Ten ball units stand on this deck, which spans 406.4 mm between two side rails and fills a 152.4 mm bay; 4,000 a year go into damp, dusty warehouses. Measured from the rails' underside, the units' seats are at 60.35 mm, the rail tops at 88.9 mm, and each rail has two 5/16 in bolts with 7.94 mm square necks, 38.1 mm apart at 73 mm, on which the deck must hang to find its height, plus spare 12.7 mm holes 114.3 mm apart at 73.4 mm. The units are 44.5 mm across, with studs 8.6 mm at the neck and nuts below, five across and two along at 76.2 mm, movable in 25.4 mm steps; six of them may together carry 890 N, in mid-span or beside a rail.

A thin sheet spans 406 mm only if its edges are folded. The pan is 3 mm DX51D, laser cut and bent four times: lips down along the bay's edges, tabs up against the rails. The zinc resists damp, and nothing is welded.

The lips are 25.4 mm deep. With 890 N in mid-span the moment is 68 N m, about 65 MPa through a row of holes. At 149.2 mm wide, the pan leaves 3.2 mm to the next.

A grid of 15 × 5 holes less four, 9.1 mm round at 25.4 mm pitch, clears the stud necks by 0.25 mm and allows other patterns. The four left out are the second and fourth in the column beside each rail, where no unit can stand: it would run 3.6 mm into a bolt head, which is 18.3 mm across and stands 4.4 mm in from the tab. The tabs' 8.4 mm square holes are placed so that their upper edge rests on the bolt necks. Upright slots face the spare rail holes.

The weak spot is each corner relief, where the lips end and a 134 mm strip carries on. Its root is rounded R1.5 and may settle once under the first full load beside a rail.

CAD program (build123d, mm):

```python
"""Pan. The deck's top is z = 0."""

from build123d import *

BETWEEN = 406.4  # between the rails' webs
RAIL_H = 88.9
PROUD = 6.35  # the conveying plane, above the rails
PAN_W = 149.2
PAN_T = 3
PAN_R = 3  # inside bend radius
LIP_H = 25.4
LIP_L = 391
TAB_H = 28
TAB_L = 134
PAN_CORNER = 5
RELIEF_R = 1.5  # root of the corner relief, on the flat between the lip's bend and the tab's
TAB_SLOT = (17.5, 9.5)  # spare, one near each end
TAB_SLOT_Z = 15.8  # above the deck
TAB_SLOT_SPAN = 114.3
GRID = 25.4
GRID_COUNT = (15, 5)
GRID_HOLE = 9.1  # 23/64 in, round the stud's staked neck
UNIT_H = 34.9
DECK_Z = RAIL_H + PROUD - UNIT_H
BOLT_D = 7.94
BOLT_SPAN = 38.1
BOLT_Z = 73
SQUARE = 8.4
TAB_SQUARE_Z = BOLT_Z - (SQUARE - BOLT_D) / 2 - DECK_Z  # above the deck

bend = PAN_R + PAN_T
with BuildPart() as pan:
    with BuildSketch(Plane.XZ):  # deck and tabs
        with BuildLine():
            x = BETWEEN / 2
            FilletPolyline((-x, TAB_H), (-x, -PAN_T), (x, -PAN_T), (x, TAB_H), radius=bend)
            offset(amount=PAN_T, side=Side.LEFT)
        make_face()
    extrude(amount=TAB_L / 2, both=True)
    with BuildSketch(Plane.YZ):  # deck and lips
        with BuildLine():
            y = PAN_W / 2
            FilletPolyline((-y, -LIP_H), (-y, 0), (y, 0), (y, -LIP_H), radius=bend)
            offset(amount=PAN_T, side=Side.RIGHT)
        make_face()
    extrude(amount=LIP_L / 2, both=True)
    fillet(pan.edges().filter_by(Axis.Z).sort_by_distance((0, 0, 0))[:4], RELIEF_R)
    fillet(pan.edges().filter_by(Axis.X).group_by(Axis.Z)[-1], PAN_CORNER)
    fillet(pan.edges().filter_by(Axis.Y).group_by(Axis.Z)[0], PAN_CORNER)
    columns, rows = GRID_COUNT
    with GridLocations(GRID, GRID, columns - 2, rows):
        Hole(GRID_HOLE / 2)
    with GridLocations((columns - 1) * GRID, 2 * GRID, 2, (rows + 1) // 2):  # beside the rails, only where a unit clears the bolt heads
        Hole(GRID_HOLE / 2)
    with BuildSketch(Plane.YZ):
        with Locations((0, TAB_SLOT_Z)), GridLocations(TAB_SLOT_SPAN, 0, 2, 1):
            SlotOverall(*TAB_SLOT, rotation=90)
        with Locations((0, TAB_SQUARE_Z)), GridLocations(BOLT_SPAN, 0, 2, 1):
            Rectangle(SQUARE, SQUARE)
    extrude(amount=BETWEEN / 2, both=True, mode=Mode.SUBTRACT)

result = pan.part
```
